This part is the upright that carries a machine's control desk, with screen and keyboard, on its swinging arm.

- Below, it stands on the open upper end of a steel elbow: square tube, 70 mm outside, 6 mm wall, end face level and 387 mm above the floor.
- Above, it carries a level steel plate, 100 x 100 mm with a 40 mm hole in the middle, whose underside is 792 mm above the floor. Elbow, post and plate share one axis.
- Three cables of 6 mm pass up inside, from the elbow to the hole.
- Someone may lean on the desk's corner with 300 N, 362 mm from the axis. The screen should not visibly sway.
- It is in plain view beside the operator.
- 150 a year are needed.

The cables ask for a hollow section, and the neighbours for flat ends to weld to. Standard square tube gives both: 60 x 60 x 3 in S235, sawn square to 792 - 387 = 405 mm. It is powder-coated with the arm after welding.

The outside size follows from the elbow. At 60 mm it leaves a ledge 5 mm wide all round on the 70 mm end, where a fillet weld sits. A 70 mm tube would be flush and need a ground butt weld in plain view. The inside of 54 mm gives the cables ample room.

Leaning brings 300 x 362 = 109 N m. Taken over the diagonal, the weakest way, that is about 12 MPa, and the top moves about 0.1 mm. The wall could be thinner for strength, but 3 mm is easy to weld to the elbow's 6 mm without burning through.

CAD program (build123d, mm):

```python
"""Post, drawn lying down: its axis is the x axis, and its lower end, 387 above the floor, is at x = 0."""

from build123d import *

PIVOT_Z = (167, 237)
BUSH_FLANGE = (52, 2)
JOURNAL_FLANGE = (90, 14)
ARM = 60
ARM_WALL = 3
ARM_Z = 320
ELBOW_LEG = ARM_Z - PIVOT_Z[1] - BUSH_FLANGE[1] - JOURNAL_FLANGE[1]
POST_PLATE_T = 8
DESK_Z = (800, 820)


def span(pair):
    return abs(pair[1] - pair[0])


def about(middle, size):
    return (middle - size / 2, middle + size / 2)


def prism(face, axis, ends, mode=Mode.ADD):
    """Extrudes a face drawn in (y, z), (x, z) or (x, y) along the third axis."""
    plane = {"x": Plane.YZ.offset(min(ends)), "y": Plane.XZ.offset(-max(ends)), "z": Plane.XY.offset(min(ends))}[axis]
    extrude(plane * face, amount=span(ends), dir=plane.z_dir, mode=mode)


def outline(corners):
    """A face through corners (u, v) or (u, v, radius)."""
    with BuildSketch() as sketch:
        Polygon(*[corner[:2] for corner in corners], align=None)
        for u, v, *radius in corners:
            if radius and radius[0]:
                fillet(sketch.vertices().sort_by_distance((u, v, 0))[0], radius[0])
    return sketch.sketch


def window(u, v, radius):
    return outline([(u[0], v[0], radius), (u[1], v[0], radius), (u[1], v[1], radius), (u[0], v[1], radius)])


def box_tube(width, height, wall, radius, ends):
    """A hollow section along x."""
    prism(window(about(0, width), about(0, height), radius), "x", ends)
    prism(window(about(0, width - 2 * wall), about(0, height - 2 * wall), radius - wall), "x", ends, Mode.SUBTRACT)


length = DESK_Z[0] - POST_PLATE_T - ARM_Z - ELBOW_LEG

with BuildPart() as tube:
    box_tube(ARM, ARM, ARM_WALL, 2 * ARM_WALL, (0, length))

result = tube.part
```
